The outer side panels of a cabinet stand off from its walls, so that air can pass between. Each panel hangs on hooks that carry its weight. Two of these parts lock it, so that it can't be lifted off from outside.

- The panel is 2 mm steel sheet. Its inner face is 23 mm from the cabinet wall's outer face.
- The wall is 2 mm thick, with a 6 mm hole opposite each part.
- An M5 × 12 screw comes through that hole from inside the cabinet.
- The part stays on the panel when the screw is out. Nothing may show on the panel's outside.
- Someone may pull at the panel with 200 N.
- Four per cabinet, 800 a year. Indoors, painted.

The gap sets the length: 23 mm, so that the screw draws the post's end flat onto the wall and the panel isn't bent inward. The rest is free.

A plain round post, 16 mm across, is turned from S235 bar. Its end bears on a broad ring round the wall's 6 mm hole, and its foot gives 50 mm of edge for a weld on the panel's inner side. A bent sheet tab would be lighter, but needs a nut and gives under a pull.

The M5 thread is blind, 13 mm deep. The screw enters by 10 mm, so it clamps before it reaches the bottom. The remaining 10 mm of solid steel keeps the hole away from the visible sheet. At 200 N the thread is hardly loaded. The post is powder-coated together with the panel.

CAD program (CadQuery, mm):

```python
"""Panel post."""

import cadquery as cq

SHEET = 2
SKIN_OUT = 25

post = (
    cq.Workplane("XY")
    .circle(8)
    .extrude(SHEET - SKIN_OUT)
    .faces(">Z")
    .workplane()
    .hole(5, 13)  # M5 tapped
)

result = post
```
